- Closes an open tube end in the welded frame of an engine trolley, so that dirt and washing water stay out.
- Datum: tube axis and the tube's end face.
- Tube: steel, 50 × 50 mm outside with 3 mm walls, so 44 × 44 mm inside, with 1 mm inner corners.
- A curved corner sheet meets the same end face; nothing may stand proud of it.
- The frame is painted after welding, and the joint has to be closed by then.
- Load: none from the trolley's payload; only knocks in handling.
- Eight per trolley, 1,600 a year.

Since the frame is welded and painted anyway, a steel cap welded in place is the plain answer. It takes the same paint and can't fall out as a plastic plug can.

The cap is a square of 42.5 mm, which leaves 0.75 mm on each side in a tube that is true to size. Its corners have a radius of 4 mm, more than the tube's nominal 1 mm.

Ordinary welded tube sets both sizes. It may be 0.5 mm under size outside, with walls 0.3 mm too thick. That makes it 42.9 mm inside, and its inner corners can reach about 4 mm. A cap with only 0.1 mm on each side of a nominal tube would measure 43.8 mm, 0.9 mm too much for such a tube. This one drops in by hand, with 0.2 mm on each side. In a nominal tube the gap is 0.75 mm along the sides and 2.3 mm across the corners, which can still be welded shut. A magnet holds the loose cap flush while it is tacked. The tube's raised inner seam is ground away where the cap sits.

It is 3 mm thick, the same as the tube wall, so both edges take the same welding heat. It sits inside the tube with its outer face flush, and the weld is ground flush too, which leaves the end free for the corner sheet.

The caps are cut by laser from S235, out of small areas left over between larger pieces.

The model, in FreeCAD:

```python
"""Tube cap."""

import FreeCAD as App
import Part
from FreeCAD import Vector

TUBE = 50
TUBE_WALL = 3

side = TUBE - 2 * TUBE_WALL - 1.5  # drops into the tightest tube, 42.9 inside

cap = Part.makeBox(side, side, TUBE_WALL, Vector(-side / 2, -side / 2, -TUBE_WALL))
upright = [e for e in cap.Edges if e.BoundBox.ZLength > TUBE_WALL / 2]
cap = cap.makeFillet(4, upright)

result = cap
Part.show(result)
```
